Between two rows of sealed batteries in a steel box runs a wiring channel. If a push-on terminal comes off its tab there, it can drop and short a battery to the earthed floor. This piece prevents that.
- Lies on the flat galvanised floor and stays put for five years, indoors.
- The channel is 17 mm wide, and 16.5 if the batteries shift inward.
- Raised parts of the floor bound it lengthwise, 90 mm apart.
- The terminals and their sleeves take up the middle 75 mm of that length, about 5.5 mm above the floor.
- Insulates at 48 V DC and doesn't feed a flame.
- Goes in before the batteries, by hand.
- 4,000 a year.

A barrier at 48 V needs little thickness, so this is a self-adhesive film of flame-retardant polycarbonate, 0.25 mm thick. It stays far below the terminals and needs no fastener.

At 16 wide it still lies flat when the batteries have shifted in to 16.5. At 86 long it covers the 75 of the terminals with 5.5 to spare at each end, and stays 2 clear of the raised parts of the floor. The corners have a 3 mm radius, because sharp ones lift first.

The outline is flat and plain, so a steel-rule die cuts it from the roll at little tooling cost.

The part in FreeCAD (millimetres):

```python
"""Liner."""

import FreeCAD as App
import Part
from FreeCAD import Vector

CORNER_R = 3
LINER_T, LINER_W, LINER_L = 0.25, 16, 86

liner = Part.makeBox(LINER_W, LINER_L, LINER_T, Vector(-LINER_W / 2, -LINER_L / 2, 0))
upright = [
    e for e in liner.Edges
    if abs(e.Vertexes[0].Z - e.Vertexes[1].Z) > LINER_T / 2
]
result = liner.makeFillet(CORNER_R, upright)

Part.show(result)
```
